Inside a robot's elbow a small motor sits beside a hollow reducer and turns it by a short belt. Design the part that holds the motor. Origin on the reducer's axis, x toward the motor.

- It is carried by three standoffs with M3 threads, at (0, 25), (0, −25) and (−25, 0) mm.
- A cable sleeve, 19.8 mm outside diameter, turns on the reducer's axis, passes through this part's plane and must never be touched.
- The motor's axis is at x = 40.5 mm, adjustable by 2 mm either way.
- Motor: 40 mm flange, 30 mm pilot 2.5 mm high, four M3 screws on a 46 mm circle; 0.65 kg.
- Peak belt pull is 45 N. The whole elbow swings with the arm.
- The motor's heat and earth must reach the standoffs.
- 300 a year are needed.

With 45 N of belt pull the load is small, and mass matters because the elbow moves. I use 4.76 mm 6061, laser-cut, then tapped in a jig. It gives the motor's M3 screws 1.6 diameters of thread.

The sleeve decides the window. The plate moves 2 mm either way with the motor, so a 24.8 mm hole round the 19.8 mm sleeve leaves 2.5 mm all round in the middle and still 0.5 mm at the end of the adjustment, or 0.3 mm once the screws' 0.2 mm of play in their slots is taken up too. Three slots, 3.4 mm wide with 4 mm of travel, take the standoffs' screws.

The outline follows what it carries: 62 mm wide at the two side standoffs, tapering to 41 mm at the edge beyond the motor and to 18 mm at the edge behind the single standoff. The metal stays bare for heat and earth.

The part in CadQuery (millimetres):

```python
"""J4 motor plate."""

import cadquery as cq

CLEAR = {3: 3.4, 4: 4.5, 5: 5.5, 6: 6.6}
POSTS = 50  # circle of the threads in the reducer's back
PILOT = 30  # diameter
SCREWS = (46, 3)  # circle, thread
J4_SPAN = 40.5
J4_SLEEVE = (19.8, 16.8, 36)
THICK = 4.76

# The motor's axis is its origin; it slides along x in its slots to tighten the belt
J4_SLOTS = [(-J4_SPAN, POSTS / 2), (-J4_SPAN - POSTS / 2, 0), (-J4_SPAN, -POSTS / 2)]

outline = [
    (-J4_SPAN - 32, -9),
    (-J4_SPAN - 6, -31),
    (-J4_SPAN + 10, -31),
    (20.5, -20.5),
    (20.5, 20.5),
    (-J4_SPAN + 10, 31),
    (-J4_SPAN - 6, 31),
    (-J4_SPAN - 32, 9),
]

plate = (
    cq.Workplane("XY")
    .polyline(outline)
    .close()
    .extrude(THICK)
    .edges("|Z and (<Y or >Y)")
    .fillet(6)
    .edges("|Z and (<X or >X)")
    .fillet(4)
)

result = (
    plate.faces(">Z")
    .workplane(origin=(0, 0, 0))
    .pushPoints([(0, 0)])
    .hole(PILOT + 0.2)
    .pushPoints([(-J4_SPAN, 0)])
    .hole(J4_SLEEVE[0] + 5)
    .polarArray(SCREWS[0] / 2, 45, 360, 4)
    .hole(SCREWS[1])
    .pushPoints(J4_SLOTS)
    .slot2D(CLEAR[3] + 4, CLEAR[3])
    .cutThruAll()
)
```
